This is the last long member of a robot, from roll shaft to wrist. Datum: wrist centre; x forward on the roll axis, y left, z up.

- Roll shaft at x −402: 90 mm spigot 3 mm long, eight M6 on 74, 5 mm pin at radius 37; hoses come through its 54 mm bore and leave downward.
- Wrist, 128 mm wide, swings ±135° about y and sweeps a 114 mm radius.
- Its right support: 90 mm spigot, flange 107 × 3, nine M4 on 99. Left: 48 mm spigot, flange 68 × 3, four M4 on 58. Both flanges end flush at y ±75.
- Two motors, 40 mm square and 114 long, lie crosswise: one enters from the right at x −281, z 77, one from the left at x −210, z 77. Each hangs on a plate with four M4 on 68 × 22. Belts run outside, under covers held by ten M4 a side.
- The motors' lead comes through the roll shaft too. Its clamp hangs at x −216 from two M4, 22 mm apart across the arm; just ahead of it the lead rises to the motors.

Allow 250 N m bending at the root and 65 N m twist. Keep it light. Dusty booth; 1,000 yearly.

A fork, a hose tunnel and a motor room in one light piece call for a cored sand casting in A356. Its sides are milled flat at y ±75, so both wrist supports, both motor mounts and the belt covers share those planes.

The cheeks are also milled inside, to 66.3 mm from the middle. That clears the wrist by 2.3 mm a side and leaves cheeks of 8.7 mm, or 5.7 mm for the threads under the supports' flanges.

Below, the tunnel is open, so hoses drop out without being threaded through. Its roof at z 46 and the motor room's floor at z 52 leave a 6 mm wall, which keeps the hoses off the motors. The motors slide in through windows 50 × 44 mm.

The root plate is 18 mm thick, and the screw heads' seats are milled square. The two lowest, at z −34, lie where the casting is cut away below z −24. If it ended there at the finished face, x −384, they would have nothing to mill, so it is cast 3 mm thicker, to x −381, like the rest of the plate. At 250 N m the most loaded M6 sees 4 × 250 / (8 × 0.074) = 1.7 kN, well under its preload.

CAD program (FreeCAD, mm):

```python
"""Forearm."""

import math
import FreeCAD as App
import Part
from FreeCAD import Vector

FOREARM_L = 640  # elbow's axis to wrist centre
STOCK = 3  # left on cast faces that are machined
LEAD_IN = 0.5
HOME_MARK = (3, 1.5)  # two such dots line up across each joint at its zero
PITCH = {2.5: 0.45, 3: 0.5, 4: 0.7, 5: 0.8, 6: 1, 8: 1.25, 10: 1.5, 12: 1.75, 16: 2}
CLEAR = {2.5: 2.9, 3: 3.4, 4: 4.5, 5: 5.5, 6: 6.6, 8: 9, 10: 11, 12: 13.5, 16: 18}
MIDDLE = (0, 0)


def flat(way, level, spot, size):
    """The metal over a milled face."""
    return slab(box(*size, spot), way[1], level, below(way, level, -STOCK - 2))


def pocket(way, level, spot, size, depth, fit=False):
    """Size is a diameter, or length, width and corner radius; "fit" is an H7 seat with a lead-in."""
    end = below(way, level, depth)
    if isinstance(size, tuple):
        return slab(box(*size[:2], spot, size[2]), way[1], level, end)
    room = rod(size / 2, way[1], level, end, spot)
    if fit:
        room = room.fuse(Part.makeCone(size / 2 + LEAD_IN, size / 2, LEAD_IN, point(way, level, spot), point(way, end - level)))
    return room


def holes(way, level, spots, d, depth, kind="drill"):
    """Equal holes; kind is drill, tap or ream."""
    rooms = []
    for spot in spots:
        room = rod(d / 2, way[1], level, below(way, level, depth), spot)
        if kind in ("tap", "ream"):
            room = room.fuse(rod(core_drill(d, kind) / 2, way[1], level, below(way, level, core_depth(d, depth, kind)), spot))
        rooms.append(room)
    return Part.makeCompound(rooms)


def polar(r, angle, centre=MIDDLE):
    return centre[0] + r * math.cos(math.radians(angle)), centre[1] + r * math.sin(math.radians(angle))


def circle(d, count, centre=MIDDLE, first=0):
    return [polar(d / 2, first + 360 * k / count, centre) for k in range(count)]


def corners(length, width, centre=MIDDLE):
    return [(centre[0] + i * length / 2, centre[1] + j * width / 2) for i, j in ((-1, -1), (1, -1), (1, 1), (-1, 1))]


def point(way, level, spot=MIDDLE):
    k = "XYZ".index(way[-1])
    return Vector(*spot[:k], level, *spot[k:])


def below(way, level, depth):
    """The level at this depth in the metal under a face."""
    return level - depth if way[0] == "+" else level + depth


def home_mark(way, level, spot):
    return holes(way, level, [spot], *HOME_MARK)


LEAD_CLAMP_SPAN = 22  # between the two M4 screws
ROOT_X = 238
ROLL_SEAL = (90, 110, 8)
ROLL_BORE = 54
ROOT_SPOTS = circle(74, 8, first=22.5)
ROOT_PIN = (37, 0)
ROOT = ROOT_X - FOREARM_L
ROOT_R, ROOT_T = 60, 18
CHEEK_IN = 66
CHEEK_OUT = 75
YOKE_R = 63
FOREARM_SIDE = [(ROOT + 2, -20, 22), (-345, -18, 60), (-255, 24, 170), *[(*polar(YOKE_R / math.cos(math.radians(46)), angle), YOKE_R - 0.5) for angle in (-62, 30)], (-226, 122, 380), (-358, 122, 26), (ROOT + 2, 70, 24)]
CHIN = [(ROOT + ROOT_T + STOCK, -ROOT_R - 2), (ROOT + ROOT_T + STOCK, -24, 3), (-342, -24), (-318, 0), (-300, 0), (-300, -ROOT_R - 2)]  # leaves stock on the seats of the lowest root screws
CHEEK_CAST, CHEEK_MILLED = CHEEK_IN - 2, CHEEK_IN + 0.3  # the cheeks are milled where the wrist swings
TUNNEL = [(ROOT + ROOT_T + STOCK, -50, 6), (-350, -50, 20), (-310, -CHEEK_CAST, 40), (90, -CHEEK_CAST), (90, CHEEK_CAST), (-310, CHEEK_CAST, 40), (-350, 50, 20), (ROOT + ROOT_T + STOCK, 50, 6)]
TUNNEL_TOP = 46
YOKE_GAP = [(90, -CHEEK_CAST), (90, CHEEK_CAST), (-104, CHEEK_CAST, 60), (-156, 36, 40), (-156, -36, 40), (-104, -CHEEK_CAST, 60)]
MOTOR_ROOM = [(-388, 52, 5), (-166, 52, 5), (-166, 97, 5), (-238, 114, 300), (-353, 114, 18), (-388, 70, 10)]
MOTOR_ROOM_Y = 62
BELT_PITCH = 3
SMALL_TEETH, LARGE_TEETH, B_BELT_L, T_BELT_L = 20, 96, 642, 627
MOTOR_Z = 77
MOUNT_SCREWS = (68, 22)


def pitch_r(teeth):
    return teeth * BELT_PITCH / 2 / math.pi


def motor_spot(belt, teeth):
    """Where a belt of this length puts its motor, behind the wrist centre."""
    r, big = pitch_r(SMALL_TEETH), pitch_r(teeth)
    free = belt - math.pi * (r + big)
    centres = (free + math.sqrt(free**2 - 8 * (big - r) ** 2)) / 4
    return -math.sqrt(centres**2 - MOTOR_Z**2), MOTOR_Z


B_MOTOR_SPOT, T_MOTOR_SPOT = motor_spot(B_BELT_L, SMALL_TEETH), motor_spot(T_BELT_L, LARGE_TEETH)
FOREARM_WINDOWS = [("-Y", B_MOTOR_SPOT, 50), ("-Y", (-342, MOTOR_Z + 2), 46), ("-Y", (-202, MOTOR_Z), 44), ("+Y", T_MOTOR_SPOT, 50), ("+Y", (-312, MOTOR_Z + 2), 100)]
COVER_SPOTS = [(-393, 8), (-372, 94), (-305, 116), (-200, 107), (-85, 79.5), (56, 13), (-55, -36.5), (-160, -1.5), (-262, 18), (-340, -7.5)]
B_SPIGOT, B_FLANGE, T_SPIGOT, T_FLANGE, HOUSING_FLANGE_T = 90, 107, 48, 68, 3
HOUSING_SEAT = CHEEK_OUT - HOUSING_FLANGE_T


def forearm_cuts():
    return [
        # near side
        flat("-Y", -CHEEK_OUT, (-168, 26), (476, 200)),
        # bend housing recess, seat and screws
        pocket("-Y", -CHEEK_OUT, MIDDLE, B_FLANGE + 0.5, HOUSING_FLANGE_T),
        pocket("-Y", -HOUSING_SEAT, MIDDLE, B_SPIGOT, 7, fit=True),
        holes("-Y", -HOUSING_SEAT, circle(99, 9, first=-7), 4, HOUSING_SEAT - CHEEK_IN, "tap"),
        # mount screws
        holes("-Y", -CHEEK_OUT, corners(*MOUNT_SCREWS, B_MOTOR_SPOT), 4, 8.5, "tap"),
        # cover screws
        holes("-Y", -CHEEK_OUT, COVER_SPOTS, 4, CHEEK_OUT - CHEEK_IN, "tap"),
        # far side
        flat("+Y", CHEEK_OUT, (-168, 26), (476, 200)),
        # trunnion recess, seat and screws
        pocket("+Y", CHEEK_OUT, MIDDLE, T_FLANGE + 0.5, HOUSING_FLANGE_T),
        pocket("+Y", HOUSING_SEAT, MIDDLE, T_SPIGOT, 7, fit=True),
        holes("+Y", HOUSING_SEAT, circle(58, 4, first=45), 4, HOUSING_SEAT - CHEEK_IN, "tap"),
        # mount screws
        holes("+Y", CHEEK_OUT, corners(*MOUNT_SCREWS, T_MOTOR_SPOT), 4, 8.5, "tap"),
        # cover screws
        holes("+Y", CHEEK_OUT, COVER_SPOTS, 4, CHEEK_OUT - CHEEK_IN, "tap"),
        # root face
        flat("-X", ROOT, MIDDLE, (2 * ROOT_R + 4, 2 * ROOT_R + 4)),
        # roll shaft seat, screws and dowel
        pocket("-X", ROOT, MIDDLE, ROLL_SEAL[0], 3, fit=True),
        holes("-X", ROOT + 3, ROOT_SPOTS, CLEAR[6], ROOT_T),
        holes("-X", ROOT + 3, [ROOT_PIN], 5, 9, "ream"),
        # inner cheeks
        pocket("+Z", 92, (-14, 0), (184, 2 * CHEEK_MILLED, 10), 79),
        pocket("-Z", -YOKE_R - 1, (-14, 0), (184, 2 * CHEEK_MILLED, 10), 79),
        # seat of the root screws
        pocket("-Z", -ROOT_R - 1, (ROOT + ROOT_T + 9.5, 0), (19, 99, 9.4), ROOT_R + 42),
    ]


TUNNEL_CLAMP, FLOOR_SLOT, FLOOR_SLOT_SIZE = (-216, 0), (-180, 0), (18, 28, 8)


def corner_arcs(points):
    """(start, middle, end) at each of the (u, v) or (u, v, radius) corners; a radius shrinks where its sides are short."""
    spots, count = [Vector(p[0], p[1], 0) for p in points], len(points)
    sides = [spots[(k + 1) % count] - spots[k] for k in range(count)]
    ways = [side * (1 / side.Length) for side in sides]
    turns = [math.tan(math.atan2(sides[k - 1].cross(sides[k]).z, sides[k - 1].dot(sides[k])) / 2) for k in range(count)]
    legs = [abs(t) * p[2] if len(p) > 2 else 0 for p, t in zip(points, turns)]
    room = [min(1, (sides[k].Length - 0.1) / (legs[k] + legs[(k + 1) % count] + 1e-9)) for k in range(count)]
    arcs = []
    for k, spot in enumerate(spots):
        leg, way = legs[k] * min(room[k - 1], room[k]), ways[k - 1]
        start, middle, end = spot - way * leg, spot, spot + ways[k] * leg
        if leg:
            r = leg / turns[k]
            centre = start + Vector(-way.y, way.x, 0) * r
            out = spot - centre
            middle = centre + out * (abs(r) / out.Length)
        arcs.append((start, middle, end))
    return arcs


def outline(points, axis, level):
    """A face through (u, v) or (u, v, corner radius) points, across the axis at this level."""
    arcs = [[point(axis, level, (p.x, p.y)) for p in arc] for arc in corner_arcs(points)]
    edges = []
    for (start, middle, end), following in zip(arcs, arcs[1:] + arcs[:1]):
        if (end - start).Length > 1e-6:
            edges.append(Part.Arc(start, middle, end).toShape())
        edges.append(Part.LineSegment(end, following[0]).toShape())
    return Part.Face(Part.Wire(edges))


def slab(points, axis, start, end, edge=(0, 0)):
    """Extrudes an outline along an axis; "edge" rounds the near and far ends."""
    way = point(axis, end - start)
    body = outline(points, axis, start).extrude(way)
    for k, r in zip((0, -1), edge):
        if r:
            body = body.makeFillet(r, sorted(body.Faces, key=lambda f: f.CenterOfMass.dot(way))[k].Edges)
    return body


def rod(r, axis, start, end, centre=MIDDLE):
    return Part.makeCylinder(r, abs(end - start), point(axis, start, centre), point(axis, end - start))


def box(length, width, centre=MIDDLE, r=0):
    return [(*p, r) if r else p for p in corners(length, width, centre)]


def core_drill(d, kind):
    """The drill that goes before a tap or reamer."""
    return round(d - (PITCH[d] if kind == "tap" else 0.5 if d > 13 else 0.2) + 0.001, 1)


def core_depth(d, depth, kind):
    """How deep a tapped or reamed hole is drilled."""
    return depth + (3 * PITCH[d] if kind == "tap" else 1)


def machine(piece, features):
    """Cuts faces, pockets and holes in the piece."""
    for feature in features:
        piece = piece.cut(feature)
    return piece.removeSplitter()


def forearm_casting():
    casting = rod(ROOT_R, "X", ROOT - STOCK, -320)
    casting = casting.cut(slab(CHIN, "Y", -CHEEK_OUT, CHEEK_OUT))
    casting = casting.fuse(slab(FOREARM_SIDE, "Y", -CHEEK_OUT - STOCK, CHEEK_OUT + STOCK)).removeSplitter()
    rooms = [
        slab(TUNNEL, "Z", -90, TUNNEL_TOP, (0, 4)),
        slab(YOKE_GAP, "Z", 0, 130),
        slab(MOTOR_ROOM, "Y", -MOTOR_ROOM_Y, MOTOR_ROOM_Y, (3, 3)),
    ]
    for way, spot, length in FOREARM_WINDOWS:
        rooms.append(slab(box(length, 44, spot, 4), "Y", 0, 90 if way == "+Y" else -90))
    rooms += [
        rod(ROLL_BORE / 2, "X", ROOT - 5, ROOT + 30),
        slab(box(*FLOOR_SLOT_SIZE[:2], FLOOR_SLOT, FLOOR_SLOT_SIZE[2]), "Z", TUNNEL_TOP - 1, 60),  # motor lead way
        rod(B_SPIGOT / 2 - STOCK, "Y", 0, -90),
        rod(T_SPIGOT / 2 - STOCK, "Y", 0, 90),
    ]
    for room in rooms:
        casting = casting.cut(room).removeSplitter()
    return casting


TUNNEL_CLAMP_TAPS = holes("-Z", TUNNEL_TOP, circle(LEAD_CLAMP_SPAN, 2, TUNNEL_CLAMP, 90), 4, 6, "tap")
FOREARM_JIG_HOLES = [TUNNEL_CLAMP_TAPS, home_mark("-Z", -ROOT_R, (ROOT + 5, 0)), home_mark("+X", YOKE_R, ((CHEEK_IN + CHEEK_OUT) / 2, 0))]
casting = forearm_casting()
features = forearm_cuts() + FOREARM_JIG_HOLES

result = machine(casting, features)
Part.show(result)
```
